- Job: pass the heat of six thermoelectric modules to a forced air stream.
- Datum: centre of the top face; x across, y forward, z up.
- Modules: 30 x 30 mm at x 0 and ±36, y ±18. An M3 screw with 7 mm washers clamps each from below through its centre.
- Two 2.5 mm dowels, pressed in 4.5 deep at x ±49.5, y 0, align the parts above.
- Deck: a 4 mm plate on the top face, open over 138 x 106; M4 screws come down at x ±36, y ±69. A flat gasket, 136 x 104, lies in the opening.
- Duct: walls at x ±75, floor at z −53.4; M4 screws enter sideways at y ±60, z −5. A 120 mm fan blows up from below, centred at y 46; air leaves rearward.
- Heat: 468 W drawn by the modules plus 206 J/K x 1.5 K/s = 309 W pumped, so 777 W for up to 95 K / 1.5 K/s = 63 s.
- Quantity: 1,500 a year.

777 W has to leave through a 150 mm wide duct, which calls for many long fins. I extrude the section in 6063-T6, saw it to 148 mm and mill the top flat for the modules.

There are 22 fins, 1.8 mm thick and 39 deep, running along y with the air. They give 2 x 22 x 39 x 148 = 0.25 m². Most gaps are 4.45 to 4.8 mm, over a tenth of the fin depth, so the die's tongues survive.

At x 0 and ±36 the gap widens to 9.2 mm. That lets the 7 mm washers in with 1.1 to spare each side, and the M4 deck screws use the same gaps, so no hole breaks into a fin.

The base is 10 mm thick. It spreads the heat between modules and leaves 3 mm above and below the M4 threads in its flanks. The sink weighs about 1.2 kg and stores about 1,090 J/K, so a full cooling ramp warms it by 777 x 63 / 1,090 = 45 K even without air.

The part in FreeCAD (millimetres):

```python
"""Heat sink."""

import FreeCAD as App
import Part
from FreeCAD import Vector

PITCH = 9
MODULES = [(x * 4 * PITCH, y * 2 * PITCH) for x in (-1, 0, 1) for y in (-1, 1)]
DOWELS = [(x * PITCH, 0) for x in (-5.5, 5.5)]
DOWEL_SEAT = 2.48
DOWEL_Z = (-4.5, 9.5)
SINK, SINK_L, SINK_BASE, SINK_H, FIN = 150, 148, 10, 49, 1.8
FINS = [s * x for s in (-1, 1) for x in (5.5, 11.75, 18, 24.25, 30.5, 41.5, 48, 54.5, 61, 67.5, (SINK - FIN) / 2)]
SINK_SCREWS = [(x, y) for x in (-4 * PITCH, 4 * PITCH) for y in (-69, 69)]
DUCT_SCREW_Y = (-60, 60)


def pins(places, z, d):
    """Round holes from z[0] to z[1]."""
    return [Part.makeCylinder(d / 2, abs(z[1] - z[0]), Vector(x, y, min(z))) for x, y in places]


def cross(places, x, d):
    """Holes along x, at places (y, z)."""
    return [Part.makeCylinder(d / 2, abs(x[1] - x[0]), Vector(min(x), y, z), Vector(1, 0, 0)) for y, z in places]


def front(points, y):
    """A section (x, z) drawn out over the span y."""
    corners = [Vector(u, y[0], v) for u, v in points]
    face = Part.Face(Part.makePolygon(corners + corners[:1]))
    return face.extrude(Vector(0, y[1] - y[0], 0))


def sink_section():
    low = [(x + s * FIN / 2, z) for x in sorted(FINS) for s, z in ((-1, -SINK_BASE), (-1, -SINK_H), (1, -SINK_H), (1, -SINK_BASE))]
    return [(-SINK / 2, 0), *low[1:-1], (SINK / 2, 0)]


sink = front(sink_section(), (-SINK_L / 2, SINK_L / 2))
holes = pins(MODULES + SINK_SCREWS, (0, -SINK_BASE), 4)
holes += pins(DOWELS, (0, DOWEL_Z[0] - 0.5), DOWEL_SEAT)
sink = sink.cut(holes)

duct_screws = [(y, -SINK_BASE / 2) for y in DUCT_SCREW_Y]
for s in (-1, 1):
    sink = sink.cut(cross(duct_screws, (s * SINK / 2, s * (SINK / 2 - 9)), 4))
    sink = sink.cut(cross(duct_screws, (s * SINK / 2, s * (SINK / 2 - 12)), 3.3))

result = sink
Part.show(result)
```
